Two parallel cross rails at the back of a robot's roof carry the caster legs. When a caster hits a stone, its leg pushes one rail up and the other down with 2.7 kN. Design the short member that stops them shearing past each other.

The rails are aluminium, 30 wide and 60 mm high, with centres 155 mm apart, so there are 125 mm between their faces. Six of your members stand between them, 300, 500 and 700 mm either side of the machine's centre. Assume that one of them may have to take the whole force.

Solar modules lie directly on top of the rails, and leg brackets slide along directly beneath, so nothing may stand proud above or below. The place is outdoors and wet. We need 72 a year.

The member works as a short beam held at both ends. With 2.7 kN across 125 mm, each end sees 2,700 × 0.0625 = 169 N m. A 30 × 60 × 2 box tube has a section modulus of about 5,250 mm³, which gives 32 MPa. Welded 6063 yields at about 65 MPa. A 30 × 30 tube of the same wall would reach 86 MPa and fail.

The full 60 mm height also lines up with the rails, so the welds can be dressed flush for the modules above and the brackets below.

It is sawn square to 125 mm from 6063-T6 and welded all round. That closes the tube, so one 4 mm hole in the underside lets hot air out during welding and coating. It sits at mid-length, where the bending is zero, and faces down so that rain stays out.

The part in FreeCAD (millimetres):

```python
"""Rear rung."""

import FreeCAD as App
import Part
from FreeCAD import Vector

RAIL_W = 30
RAIL_H = 60
RAIL_WALL = 2
FRAME_REAR = 1590
TRACK_Y = (92, 330, 1420, FRAME_REAR - RAIL_W / 2)  # slotted cross rails
RUNG_VENT = 4
REAR_RUNG_L = TRACK_Y[3] - TRACK_Y[2] - RAIL_W


def box_tube(width, height, wall, length):
    outer = Part.makeBox(width, length, height, Vector(-width / 2, -length / 2, -height / 2))
    corners = [e for e in outer.Edges if abs(e.BoundBox.YLength - length) < 0.01]
    outer = outer.makeFillet(wall, corners)
    inner = Part.makeBox(width - 2 * wall, length + 2, height - 2 * wall,
                         Vector(-width / 2 + wall, -length / 2 - 1, -height / 2 + wall))
    return outer.cut(inner)


length = REAR_RUNG_L

beam = box_tube(RAIL_W, RAIL_H, RAIL_WALL, length)
vent = Part.makeCylinder(RUNG_VENT / 2, RAIL_WALL + 2, Vector(0, 0, -RAIL_H / 2 - 1))

result = beam.cut(vent)
Part.show(result)
```
